In a scissor tong on a robot, an air cylinder moves a crosshead, and bars connect the crosshead's pin to the tail of each jaw. Design that bar.

From the crosshead pin (10 mm, hardened), the jaw's pin (11.9 mm) lies 174 mm sideways and 57 mm up when the tong is shut. Three bars share the crosshead, side by side in a gap of 32 mm: two go to one side, one to the other. A screw head lies 10.6 mm below the crosshead pin's axis. Another jaw passes in the bar's own layer, 18 mm from the jaw pin's axis at the closest.

The cylinder pushes with 750 N and pulls with 630, half to each side, some four times a minute. Dusty, no lubrication. Every robot has four tongs, so 1,800 bars a year.

The pins are sqrt(174² + 57²) = 183.1 mm apart. The bar lies only 18 degrees off square to the crosshead's travel, so the single one carries 375 / sin 18° = 1.2 kN.

That is little. A flat aluminium bar, 20 x 10 mm, sees 1,200 / (8 x 10) = 15 MPa beside the larger hole and is far from buckling. Three bars of 10 mm with 0.5 mm between them make 31 mm and fit the gap. The width comes from the neighbours: round ends of 10 mm radius clear the screw head by 0.6 mm and the passing jaw by 8.

A straight bar with two holes is quickest laser-cut from plate. The holes are then drilled and reamed in a jig, since their distance decides whether both jaws close alike: 10.1 mm for the crosshead pin and 12 mm for the jaw's, about 0.1 mm of running play each as reamed. Hard anodising gives the dry holes a surface that wears slowly. Half of its layer, which is some 0.04 mm thick, grows into the hole all round, so the hole closes by 0.04 mm and about 0.06 mm of play is left. That still turns freely.

The model, in CadQuery:

```python
"""Link: the bar, laid flat along x. The crosshead pin's hole is at the origin, the jaw pin's is on +x, and z = 0 is the middle of the thickness."""

import math
import cadquery as cq

LEAD_IN = 0.5

BAR_T = 10
CROSS_PIN_Z = 36
TAIL_X = 174
PIVOT_Z = 93
TONG_PIN_D, CROSS_PIN, RUNNING = 12, (10, 50), 0.1
LINK_W, LINK_L = 20, math.hypot(TAIL_X, PIVOT_Z - CROSS_PIN_Z)
LINK_HOLES = [((0, 0), CROSS_PIN[0] + RUNNING), ((LINK_L, 0), TONG_PIN_D)]

link = (
    cq.Workplane("XY")
    .center(LINK_L / 2, 0)
    .slot2D(LINK_L + LINK_W, LINK_W)
    .extrude(BAR_T / 2, both=True)
)

for spot, d in LINK_HOLES:
    link = (
        link.faces(">Z")
        .workplane(origin=(0, 0, 0))
        .pushPoints([spot])
        .cskHole(d, d + 2 * LEAD_IN, 90)
    )

result = link
```
